A polished fibre tip is ruined by dust or a touch, so each plug ships with a cover that the installer pulls off with two fingers and a few newtons. We use 30,000 a year.

Measure from the front face of the plug's frame, which is 4.47 mm square. A ceramic ferrule, 1.249 mm in diameter, stands 1.8 mm out of that face on the axis, and its end carries a 0.2 mm chamfer. Round it the frame has a bore, 3.17 mm at the face and 3.1 mm at its floor, 3.2 mm behind the face. The ferrule is sprung and gives way backwards above 4.2 N.

Nothing may touch the ferrule's end face. The cover must stay on in packing and handling, and must not scratch the ceramic or shed hard particles. Keep its width within the frame's, since capped plugs lie side by side. Storage is indoors, -10 to 60 C.

Soft LDPE grips ceramic without scratching it and moulds cheaply at this quantity.

The cap holds the ferrule, not the frame. Its barrel enters the frame's bore with about 0.09 mm of clearance a side and stops on the bore's floor. That stop leaves 0.5 mm of air in front of the polished tip.

The cap's own bore is 1.35 mm, clear of the ferrule. Three round ribs at its closed end reach in to a 1.05 mm circle, 0.2 mm under the ferrule's diameter. Three narrow contacts give way more easily than a full ring and let air escape. The pull-off force still has to be tested.

A 4.4 mm flange at the outer end stays inside the frame's width and stands 4.1 mm clear of its face, room for fingertips behind it. A dish cores out the flange and leaves a 1.1 mm floor, so there is no thick lump to sink. The mould parts at the flange, and the barrel tapers for release.

The part in CadQuery (millimetres):

```python
"""Dust cap. Grips the ferrule and leaves air in front of its tip.

z = 0 is the cap's outer end, 4.6 mm in front of the frame's face, and z runs toward the plug.
"""

from math import radians, tan
import cadquery as cq

NOSE_DEPTH = 3.2
FERRULE_D = 1.249
FERRULE_OUT = 1.8
DRAFT = 0.6
CAP_D, CAP_OUT, CAP_FLANGE_D, CAP_FLANGE_T = 3.05, 4.6, 4.4, 0.5
CAP_BORE, CAP_AIR = 1.35, 0.5
CAP_GRIP, RIB_D, RIB_L = 0.2, 0.5, 2  # three ribs grip the ferrule
CAP_DISH_PROFILE = [(0, 1.2), (1.3, 1.2), (1.6, 0)]  # cores out the flange


def turned(*profile):
    """A solid of revolution about z from (diameter, z) corners."""
    return cq.Workplane("XZ").polyline([(d / 2, z) for d, z in profile]).close().revolve(360, (0, 0), (0, 1))


def taper(length):
    """What draft adds to a diameter over this length."""
    return 2 * length * tan(radians(DRAFT))


length, bottom, flare = CAP_OUT + NOSE_DEPTH, CAP_OUT - FERRULE_OUT - CAP_AIR, (CAP_FLANGE_D - CAP_D) / 2
cap = turned(*CAP_DISH_PROFILE, (CAP_FLANGE_D, 0), (CAP_FLANGE_D, CAP_FLANGE_T), (CAP_D, CAP_FLANGE_T + flare),
             (CAP_D - taper(length - CAP_FLANGE_T - flare), length), (CAP_BORE, length), (CAP_BORE, bottom), (0, bottom))
ribs = (
    cq.Workplane("XY", origin=(0, 0, bottom))
    .polarArray((FERRULE_D - CAP_GRIP + RIB_D) / 2, 0, 360, 3)
    .circle(RIB_D / 2)
    .extrude(RIB_L)
)

result = cap.union(ribs)
```
